A lift arm leaves the column of an X-ray machine through a slot 55 mm wide in the right side of its sheet cover, and the rails behind should not be seen through it. The slot's rear edge is the datum; the slot's lowest point is 375 mm above the floor, and its end slopes up to 400 at that edge. The arm's steel ear runs up and down in the slot, with its rear face 17 mm in front of that edge. The nearer rail is 28 mm wide; its front face lies 2 mm behind that edge, and its near side 83.5 mm inside the cover's inner face. A fixed plate for a hose crosses behind the cover from 1,383 mm upward, and ends this part's stretch. The cover is parted at 550 mm; for service its upper piece slides off backward with this part on it, past clamps whose tops lie 18.5 mm inside the cover's inner face. It carries no load. 200 pieces cover a year.

A plain black lip along the slot's rear edge hides the rails from anyone who looks in almost squarely, and its section never changes, so I extrude it in 6063 and anodise it black. Paint would show scratches where sleeves brush past.

The strip is 2 mm thick and 29 mm wide. Sixteen of those lie against the cover's inside for bonding, and 13 reach into the slot, which narrows it to 42 mm and leaves 4 mm to the moving ear. At the free edge a leg turns 12 mm inward. It keeps a long thin edge straight, and stays 6.5 mm clear of the clamps when the cover slides off.

Lip and leg alone don't hide the rails from a slanting view. Past the leg's end the nearer rail shows from 8.6° off square (15 mm back over 99.5 mm in, to the far edge of its front face), and a leg long enough to touch the clamps would only make that 9.2°. So I ask the designer of the front cover, whose rear edge bounds the slot in front, for a black strip brush 1,007 mm long, bonded along the inside of that edge. Its bristles stand out 45 mm, cross the 42 mm that the lip leaves open and rest their tips on the leg; the ear parts them as it runs. The brush stays on the front cover when this strip slides off backward. Until the front cover carries it, the rails still show from a slant.

It is sawn to 1,007 mm, from the slot's lower end to 1 mm under the hose plate. Only what lies above the cover's parting is bonded. The lowest 175 mm stay free of adhesive behind the cover's lower piece, which must come off first.

CAD program (FreeCAD, mm):

```python
"""Lower slot strip. x runs inward from the cover's inner face, y backward from the slot's rear edge, and z along the strip from its middle, which sits 878.5 above the floor."""

import FreeCAD as App
import Part
from FreeCAD import Vector

SLOT_Z = (375, 2110)
HOSE_PORT = (300, 1450)
HOSE_PLATE_HALF = 67
STRIP_LIP = 13
STRIP_RETURN = 12  # the inward leg stays clear of the clamps as the cover slides off; the brush asked for on the front cover will rest its tips on it
STRIP_Z = {"Lower slot strip": (SLOT_Z[0], HOSE_PORT[1] - HOSE_PLATE_HALF - 1)}


def span(half):
    return (-half, half)


def prism(corners, along):
    points = [Vector(x, y, along[0]) for x, y in corners]
    face = Part.Face(Part.makePolygon(points + points[:1]))
    return face.extrude(Vector(0, 0, along[1] - along[0]))


z = STRIP_Z["Lower slot strip"]

strip = prism([(0, -STRIP_LIP), (STRIP_RETURN, -STRIP_LIP), (STRIP_RETURN, 2 - STRIP_LIP), (2, 2 - STRIP_LIP), (2, 16), (0, 16)], span((z[1] - z[0]) / 2))

result = strip
Part.show(result)
```
